We need 3,000 housings a year for the electronics of a vacuum gauge, to hold two circuit boards, screen them and close to IP40 with a cap at each end. The caps bear on its ends, 81 mm apart. Heights count from the sensor's axis. One board is 51 mm wide, from 2.54 to 4.14 mm up; the other is 48 mm wide, from 16.5 to 18.1 mm up; both slide in lengthwise. A 32 mm tube on the axis enters 14.5 mm from the front, with a pin head 17.8 mm below the axis. Each cap has two M3 thread-forming screws, 29 mm to either side and 2 mm up, reaching 11 mm in and pulling with up to 187 N. The top needs a flat for a 42 x 79 mm printed film. The section may take up 80 x 60 mm.

Everything asked for runs lengthwise, so one 6063 extrusion can hold it all. I saw it, face both ends and anodise it, leaving the ends bare so that the caps close the shield.

The outside is 66 mm wide and 44.5 mm high: two 23 mm side arcs, a 44 mm belly arc that clears tube and pin, and a flat 42.8 mm wide. Ears 1 mm high beside the flat guard the film's edges.

Walls are 1.6 mm. Slots hold each board by 1.5 mm at its edges, with 0.25 mm of play all round, so no board needs a screw.

The screw ports are 2.75 mm, the core for M3 thread-forming screws. A 1.3 mm slit opens each one to the inside, so the die needs no separate thin mandrel for it. Corners in the slots have 0.4 mm radii for the die.

The part in build123d (millimetres):

```python
"""Case. The sensor's axis is z, from the front end at z = 0; y is up, and names that end in _Z are heights along y."""

from math import acos, degrees, radians, tan
from build123d import *

SIDE_R, SIDE_X, SIDE_Z, BELLY_R = 23, 10, 3.5, 44
FLAT_Z, EAR_R, EAR_ANGLE, EAR_FLANK = 21.5, 0.8, 55, 45
CASE_L = 81
PORT_X, PORT_Z = 29, 2
PORT_D = 2.75  # DIN 7500-2 hole for a thread-forming M3 in aluminium
WALL, PORT_SLIT, PORT_TURN, SLOT_DEEP, SLOT_PLAY, DIE_R = 1.6, 1.3, -25, 1.5, 0.25, 0.4
CAP_WALL = 2
BOARD_T = 1.6
PITCH = 2.54
MAIN_W = 51
MAIN_Z = PITCH
CONTROL_W = 48
CONTROL_Z = 16.5


def outline(grow=0, ears=True):
    """The case's section, grown all round."""
    meet = degrees(acos(SIDE_X / (BELLY_R - SIDE_R)))  # where side and belly are tangent
    centre, flat = Vector(SIDE_X, SIDE_Z), FLAT_Z + grow
    with BuildSketch(mode=Mode.PRIVATE) as section:
        with BuildLine():
            side = CenterArc(centre, SIDE_R + grow, -meet, meet + (EAR_ANGLE if ears else 90))
            end = side @ 1
            if ears:
                tip = JernArc(end, side % 1, EAR_R + grow, 90 - EAR_ANGLE + EAR_FLANK) @ 1
                end = Line(tip, (tip.X - (tip.Y - flat) / tan(radians(EAR_FLANK)), flat)) @ 1
            mirror(about=Plane.YZ)
            Line(end, (-end.X, end.Y))
            RadiusArc(side @ 0, (-(side @ 0).X, (side @ 0).Y), BELLY_R + grow)
        make_face()
        if not ears:
            split(bisect_by=Plane.XZ.offset(-flat))
            fillet(section.vertices().group_by(Axis.Y)[-1], CAP_WALL)
    return section.sketch


with BuildSketch() as room:
    add(outline(-WALL, ears=False))
    for side in (-1, 1):
        with Locations((side * PORT_X, PORT_Z)):
            Circle(PORT_D / 2 + WALL, mode=Mode.SUBTRACT)
        for width, z, top in ((MAIN_W, MAIN_Z, MAIN_Z + BOARD_T + WALL), (CONTROL_W, CONTROL_Z, FLAT_Z)):
            with Locations((side * (width - SLOT_DEEP), top)):  # board guides
                Rectangle(width, top - z + WALL, align=(Align.CENTER, Align.MAX), mode=Mode.SUBTRACT)
        with Locations(Location((side * PORT_X, PORT_Z), side * PORT_TURN)):
            Circle(PORT_D / 2)
            Rectangle(PORT_SLIT, PORT_D + WALL, align=(Align.CENTER, Align.MAX))
    for width, z in ((MAIN_W, MAIN_Z), (CONTROL_W, CONTROL_Z)):
        with Locations((0, z + BOARD_T / 2)):
            Rectangle(width + 2 * SLOT_PLAY, BOARD_T + 2 * SLOT_PLAY)
    fillet(room.vertices().filter_by(lambda v: abs(v.X) > SIDE_R - 1), DIE_R)
with BuildPart() as case:
    with BuildSketch():
        add(outline())
        add(room.sketch, mode=Mode.SUBTRACT)
    extrude(amount=CASE_L)

result = case.part
```
